The base turn of our bench robot ends where a steel fin on the turret meets a steel fin on the base. We need the cushion that sits between them, one for each direction.

The flank of a fin is flat, 24 mm long and 18 mm high, and its middle is 86 mm from the turning axis. At the hard limit the two flanks lie parallel, 5 mm apart, and the cushion has to fill that gap. The other fin stops 1 mm short of the foot of this one.

The drive can push with 433 N m, which is 5 kN at the fin. Some gear grease may reach the place. After a crash a dealer replaces the cushion together with the fins. We need 3,000 a year.

The cushion is a flat piece that fills a 5 mm gap, so I cut it from 5 mm sheet with a steel-rule die. NBR stands the grease, and I take it at 90 Shore A because the load is high for its area.

It is as long as the flank, 24 mm. I make it 16 mm high, which leaves 1 mm free at the foot and at the top of the fin, so that it lies wholly between both flanks. The corners have a 2 mm radius, which suits a bent steel rule.

At 5 kN the pressure is 5,000 / 380 mm² = 13 MPa. That squeezes the rubber hard. It softens the contact, while the steel behind it sets the limit, and so I treat it as a wearing part. It has no holes, as both faces must stay flat for gluing and for contact.

CAD program (FreeCAD, mm):

```python
"""Stop pad."""

import FreeCAD as App
import Part
from FreeCAD import Vector

STOP_PAD = (24, 16, 5)
r = 2  # corner radius

length, width, thickness = STOP_PAD

pad = Part.makeBox(length, width, thickness, Vector(-length / 2, -width / 2, 0))
corners = [e for e in pad.Edges if e.BoundBox.ZLength > thickness / 2]
result = pad.makeFillet(r, corners)
Part.show(result)
```
